- Carries about 1 kg of electronics inside a closed robot body and is loaded on the bench, then lowered in.
- Datum: under the axle, at mid-width; x forward, y left, in mm.
- Room: x -88 to 291, y ±111.
- Two welded ledges, 20 wide, along the side walls. M4 threads at x -75, 141, 275, y ±99; welding may move them by 1.
- Cased units, M4 screws at (x; y): 148, 272; ±62. -50, 26; 42. 36, 124; 70. 191, 239; 0. -25, 29; -55. -38, 10; -86. 56, 104; 24. -30, 30; -20.
- Circuit board: four M3 standoffs at x 44 and 124, y -99 and 1.
- Cable bundles pass down at (-66, -68) and (135, 20), through 25 mm grommets.
- Dry, but warm: the units' heat must spread.
- 200 a year.

Everything must be mounted and reached from above, so the shelf is a flat plate: 2 mm 5052, laser cut, with no bends. It is 368 x 218, which leaves 2 at each side wall and at least 4 at the ends for lowering it in.

Six screws hold it on the ledges. The ledges are welded, so their threads wander. The holes are 6.5 for M4 and let each screw stand 1.25 off centre. A 12 mm washer covers the hole even then.

The eighteen holes for the units take pressed-in M4 nuts, because the underside can't be reached once the shelf is in. Four 4.2 holes take standoffs. Two 25 mm holes take grommets, so cables don't rub on a cut edge.

The sheet stays bare. It needs no paint in a dry body, and the units sit directly on metal that spreads their heat.

The part in FreeCAD (millimetres):

```python
"""Shelf; x and y from the datum under the axle, z = 0 on its upper face."""

import FreeCAD as App
import Part
from FreeCAD import Vector

SIDES = (-1, 1)  # right, left
SHEET = 2
PLATE = 3
LOOSE = {4: 5, 5: 6.5, 6: 7.5, 8: 10}  # holes whose pattern spans bends or welds
CLINCH = {4: (5.4, 7.9, 2), 5: (6.4, 8.7, 2), 6: (8.7, 11, 4)}  # hole, body, height
GROMMET = (25, 19)
TUB_HALF = 114
TUB_IN = TUB_HALF - PLATE
SHELF_REAR = -84
SHELF_FRONT = 284
SHELF_PLAY = 2
LEDGE_HOLE = 12
SHELF_SCREW_X = (-75, 141, 275)
SHELF_SCREWS = [(x, s * (TUB_IN - LEDGE_HOLE)) for s in SIDES for x in SHELF_SCREW_X]
SHELF_GROMMETS = [(-66, -68), (135, 20)]
BOARD = (90, 110, 1.6)
BOARD_AT = (84, -49)
BOARD_INSET = 5
BOARD_HOLES = [(a * (BOARD[0] / 2 - BOARD_INSET), b * (BOARD[1] / 2 - BOARD_INSET)) for a in SIDES for b in SIDES]
BOXES = {"driver": (112, 72, 34), "receiver": (64, 84, 26), "computer": (76, 56, 26), "remote": (36, 28, 16), "contactor": (42, 30, 34), "fuse": (36, 18, 22), "timer": (36, 18, 26), "bar": (48, 18, 14)}
BOX_PLACES = [("driver", 210, -62), ("driver", 210, 62), ("receiver", -12, 42), ("computer", 80, 70), ("remote", 215, 0), ("contactor", 2, -55), ("fuse", -14, -86), ("timer", 80, 24), ("bar", 0, -20)]
EAR = 6
BOX_SCREWS = [(x + a * (BOXES[kind][0] / 2 + EAR), y) for kind, x, y in BOX_PLACES for a in SIDES]


def holes(points, diameter, depth):
    """Round holes that reach depth to each side of the plane."""
    return [Part.makeCylinder(diameter / 2, 2 * depth, Vector(x, y, -depth)) for x, y in points]


def block(x0, x1, y0, y1, z0, z1, r=0):
    box = Part.makeBox(x1 - x0, y1 - y0, z1 - z0, Vector(x0, y0, z0))
    if r:
        upright = [e for e in box.Edges if e.BoundBox.ZLength > (z1 - z0) / 2]
        box = box.makeFillet(r, upright)
    return box


piece = block(SHELF_REAR, SHELF_FRONT, SHELF_PLAY - TUB_IN, TUB_IN - SHELF_PLAY, -SHEET, 0, 4)
piece = piece.cut(
    holes(SHELF_SCREWS, LOOSE[5], 3)
    + holes(BOX_SCREWS, CLINCH[4][0], 3)
    + holes(SHELF_GROMMETS, GROMMET[0], 3)
    + holes([(BOARD_AT[0] + x, BOARD_AT[1] + y) for x, y in BOARD_HOLES], 4.2, 3)
)

result = piece
Part.show(result)
```
